A fighting toy robot steers by skidding and wins by pushing, so it lives by its grip on classroom floors. Design the tyre. Distances run inwards from the wheel's outer face.
- The wheel is 42 mm across and 14 mm wide over the tyre.
- Hub: a rim of 27.5 mm from 0 to 2.6 mm, then a seat of 33 mm up to 12.4 mm, where it ends. The step between them has five notches, 4 mm wide and 1 mm deep.
- Torque reaches 0.15 N m if the wheel is held by its tread. The tyre may not creep round the hub.
- Side forces in a turn may not roll it off.
- Children fit it by hand, without glue.
- 40,000 are needed a year.

TPE grips a smooth floor, stretches over the hub by hand and is moulded like any plastic, with no curing.

The section is an L. The long leg covers the seat and the short one, 2.6 mm thick, covers the hub's front step. The tyre is moulded 0.7 mm smaller than the hub, about 2% on the seat, so it holds itself on. Stretch alone could creep under torque, so five lugs on the short leg stand in the hub's notches. Behind the hub's inner end a bead, 0.5 mm high, closes in. With the short leg in front, it keeps side forces from rolling the tyre off either way.

The tread has 44 cross ribs, 1 mm deep and about 3 mm apart. They run along the mould's pull, so two halves parted round the crown release them. The crown is bowed by 1.6 mm, so the edges drag less when the robot skids round.

The model, in CadQuery:

```python
"""Tyre, round Z. The origin is at the middle of its width, and the wheel's outer face is at Z = +7."""

from math import pi, radians, sqrt, tan
import cadquery as cq

DRAFT = 0.5
WHEEL_D = 42
WHEEL_W = 14
RIBS, RIB_DEEP, RIB_LAND, RIB_ROOT = 44, 1, 0.7, 0.6
TREAD_DROP, SHOULDER_R = 1.6, 1.2
TYRE_WALL, TYRE_GRIP = 2.6, 0.7  # it is stretched over the hub by the grip
KEY_W, KEY_DEEP = 4, 1  # lugs of the tyre in notches of the hub
BEAD_W, BEAD_H = 1.6, 0.5  # a ring of the tyre that closes behind the hub's inner rim
RIM_D = 27.5
SEAT_D = 33
SPOKES = 5
HUB_LEAN = WHEEL_W * tan(radians(DRAFT))


def tyre_keys():
    return (
        cq.Workplane("XY", origin=(0, 0, WHEEL_W / 2 - TYRE_WALL))
        .polarArray(SEAT_D / 2 - 0.7, 0, 360, SPOKES)
        .rect(2.8, KEY_W)
        .extrude(-KEY_DEEP, taper=10)
    )


crown, half = WHEEL_D / 2, WHEEL_W / 2
seat, lip, arc = (SEAT_D - TYRE_GRIP) / 2, (RIM_D - TYRE_GRIP) / 2, (half**2 + TREAD_DROP**2) / (2 * TREAD_DROP)
flank = (pi * WHEEL_D / RIBS - RIB_LAND - RIB_ROOT) / 2
groove = (
    cq.Workplane("XY")
    .polyline([(crown + rise, side * (RIB_ROOT / 2 + flank * (1 + rise / RIB_DEEP))) for rise, side in ((-RIB_DEEP, -1), (0.2, -1), (0.2, 1), (-RIB_DEEP, 1))])
    .close()
    .revolve(32, (crown - arc, 0, 0), (crown - arc, 1, 0))
    .mirror("XY", union=True)
)
grooves = (
    cq.Workplane("XY")
    .polarArray(0, 180 / RIBS, 360, RIBS)
    .eachpoint(lambda loc: groove.val().moved(loc))
)

# the shoulder's round runs from the side wall at side_x to the tread at (tread_x, tread_z)
reach = sqrt((arc - SHOULDER_R) ** 2 - (half - SHOULDER_R) ** 2)
side_x = crown - arc + reach
tread_x = crown - arc + reach * arc / (arc - SHOULDER_R)
tread_z = (half - SHOULDER_R) * arc / (arc - SHOULDER_R)
tyre = (
    cq.Workplane("XZ")
    .polyline(
        [
            (side_x, half), (lip + 0.5, half), (lip, half - 0.5), (lip, half - TYRE_WALL), (seat - HUB_LEAN, half - TYRE_WALL),
            (seat, BEAD_W - half), (seat - BEAD_H, BEAD_W - half), (seat - BEAD_H, BEAD_W / 2 - half), (seat, -half), (side_x, -half),
        ]
    )
    .tangentArcPoint((tread_x, -tread_z), relative=False)
    .threePointArc((crown, 0), (tread_x, tread_z))
    .tangentArcPoint((side_x, half), relative=False)
    .close()
    .revolve(360, (0, 0, 0), (0, 1, 0))
    .cut(grooves)
    .union(tyre_keys())
)

result = tyre
```
